A robot's floor rail ends in a bolted plate that carries rubber buffers, and that plate needs something to bolt to. Your part closes the end of a box-section beam, 100 x 150 mm outside with a 6 mm wall and 3 mm inside corners, and is welded in flush with its end. From the middle of the section, two M12 screws come in 40 mm above and 40 mm below.

The carriage can press on the buffers at full thrust. That puts 4.5 kN on each beam, 145 mm above the middle of the section, pushing the bolted plate away from the beam. Allow three times that for a knock at speed. The back can't be reached once the beam is closed. 800 a year.

With no access behind, the part has to be the nut. It is a plate with two M12 threads right through, laser-cut from S235 so that it welds to the beam.

The bolted plate tips about the beam's lower edge, 75 mm below the middle. The moment is 4.5 kN × 220 mm = 990 N m. The screws sit 115 and 35 mm above that edge, so the upper one pulls 990 / (0.115 + 0.035² / 0.115) = 7.9 kN. In 15 mm of plate, taking half of π × 12 × 15 as the thread's shear area, that is 28 MPa, or 84 in a knock.

The outline is 85 x 135 mm. One of 87.8 x 137.8 mm, 0.1 mm clear of a nominal tube on each side, would be too tight. Tube of this size may be 0.8% under across its sides and 0.5 mm over in its wall, which leaves 86.2 x 135.8 mm inside, so that plate could be up to 2 mm too big to go in. The smaller one leaves 1.5 mm on each side in a nominal tube, which the weld fills. The tube then doesn't centre the plate, so two screws in its threads hold it to a fixture while it is tacked. The weld is then ground flush, because the bolted plate seats on it. Corners of 4 mm would clear the tube's nominal 3 mm ones, but the tube may be rounder: up to 2.4 times its wall outside, or 14.4 mm, which is 8.4 mm inside. So the plate's corners are 9 mm. In a nominal tube they leave a gap of 4.6 mm at each corner, which the weld fills too. The threads are tapped in a jig.

The part in CadQuery (millimetres):

```python
"""Beam end."""

import cadquery as cq

BEAM = (100, 150, 6, 9)
BEAM_END_PLAY, BEAM_END_CORNER = 3, 9  # a tube may be 2.2 smaller inside than nominal, and its inside corners as round as 8.4
END_PLATE_T = 15
END_SCREWS = [(0, -40), (0, 40)]  # in the plate that is welded into each beam's end

w, h, wall = BEAM[:3]

result = (
    cq.Workplane("XY")
    .box(w - 2 * wall - BEAM_END_PLAY, h - 2 * wall - BEAM_END_PLAY, END_PLATE_T, centered=(True, True, False))
    .edges("|Z")
    .fillet(BEAM_END_CORNER)
    .faces(">Z")
    .workplane(origin=(0, 0, END_PLATE_T))
    .pushPoints(END_SCREWS)
    .hole(12)
)
```
